An underwater lamp works at 150 m, outside its vehicle. Design its body, which holds the LED, passes the cable and seats the glass. All heights are from the body's rear face.

1. Support: a plastic yoke 12 mm thick with a hollow of 36 mm diameter. One M4 screw comes radially, at 6 mm, and reaches 7 mm deep.
2. Cable gland: M10 x 1, thread 10 mm long, in the middle of the rear face. Its O-ring seals under a 16.5 mm collar.
3. LED module: 21 mm across, 8 mm high with its lens, 6 W of heat. Two M2 screws sit 8 mm either side of the middle. The wires pass a notch in its rim, 90 degrees from the screws.
4. Glass: 30 mm across, 4 mm thick, sealed by an O-ring of 25 x 1.5 mm.
5. A ring with an M32 x 1 internal thread, 36 mm across outside, holds the glass.
6. Quantity: 180 a year.

Six watts must reach the water, so the body is aluminium, turned from bar. The LED's base screws straight to the body's floor.

That floor is 14 mm thick. It holds the gland's 10 mm thread. It also lets the M4 hole end 3.4 mm short of the gland's bore, so it opens no leak.

The LED's room is 22 mm across and 10.2 mm deep, which leaves 2.2 mm over the lens. A milled channel, 4 mm wide and deep, leads the wires from the gland to the notch in the LED's rim.

The glass rests on a land 25 mm across and 1.2 mm high. The O-ring lies around it, and its 1.5 mm cord is squeezed by 20 %. At depth the water presses on up to 28 mm of glass with 920 N, and the land's 111 mm² carry that at 8 MPa.

The M32 thread is 5 mm long and ends in a 2 mm run-out groove.

The model, in CadQuery:

```python
"""Lamp body."""

import cadquery as cq

PITCH = {2: 0.4, 3: 0.5, 4: 0.7, 5: 0.8, 6: 1, 8: 1.25, 10: 1, 12: 1, 16: 1, 32: 1}
THICK = 12
LAMP_D = 36
LAMP_BASE = 14
LAMP_SHOULDER = 16
LAMP_NOSE = 23
LAMP_THREAD = 32
LAMP_ROOM = 22
LAMP_LAND = 25
LAMP_LAND_H = 1.2
LED_SCREW_R = 8
WIRE_WAY, WIRE_WAY_R = 4, 8.5  # channel under the LED's board, to the notch in its rim
RELIEF = 2  # thread run-out
PORT_M = 10
SIDES = (-1, 1)

TAP_DEPTH = {2: 5.2, 3: 6.5, 4: 8.2, 5: 11.5}


def tapped(places, m):
    """A blind thread, with its core hole two pitches deeper."""
    depth = TAP_DEPTH[m]
    thread = places.circle(m / 2).extrude(-depth)
    core = places.circle((m - PITCH[m]) / 2).extrude(-(depth + 2 * PITCH[m]))
    return thread.union(core)


WINDOW_Z = LAMP_NOSE + LAMP_LAND_H

neck = LAMP_THREAD - 1.5
body = (
    cq.Workplane("XZ")
    .polyline([
        (PORT_M / 2, 0),
        (LAMP_D / 2 - 1, 0),
        (LAMP_D / 2, 1),
        (LAMP_D / 2, LAMP_SHOULDER),
        (neck / 2, LAMP_SHOULDER),
        (neck / 2, LAMP_SHOULDER + RELIEF),
        (LAMP_THREAD / 2, LAMP_SHOULDER + RELIEF),
        (LAMP_THREAD / 2, LAMP_NOSE - 0.6),
        (LAMP_THREAD / 2 - 0.6, LAMP_NOSE),
        (LAMP_LAND / 2, LAMP_NOSE),
        (LAMP_LAND / 2, WINDOW_Z),
        (LAMP_ROOM / 2, WINDOW_Z),
        (LAMP_ROOM / 2, LAMP_BASE),
        (PORT_M / 2, LAMP_BASE),
    ])
    .close()
    .revolve(360, (0, 0), (0, 1))
)

wire_way = (
    cq.Workplane("XY", origin=(0, WIRE_WAY_R / 2, LAMP_BASE))
    .slot2D(WIRE_WAY_R + WIRE_WAY, WIRE_WAY, 90)
    .extrude(-WIRE_WAY)
)
led_screws = cq.Workplane("XY", origin=(0, 0, LAMP_BASE)).pushPoints([(i * LED_SCREW_R, 0) for i in SIDES])
lock_screw = cq.Workplane("XZ", origin=(0, -LAMP_D / 2, THICK / 2))

result = body.cut(wire_way).cut(tapped(led_screws, 2)).cut(tapped(lock_screw, 4))
```
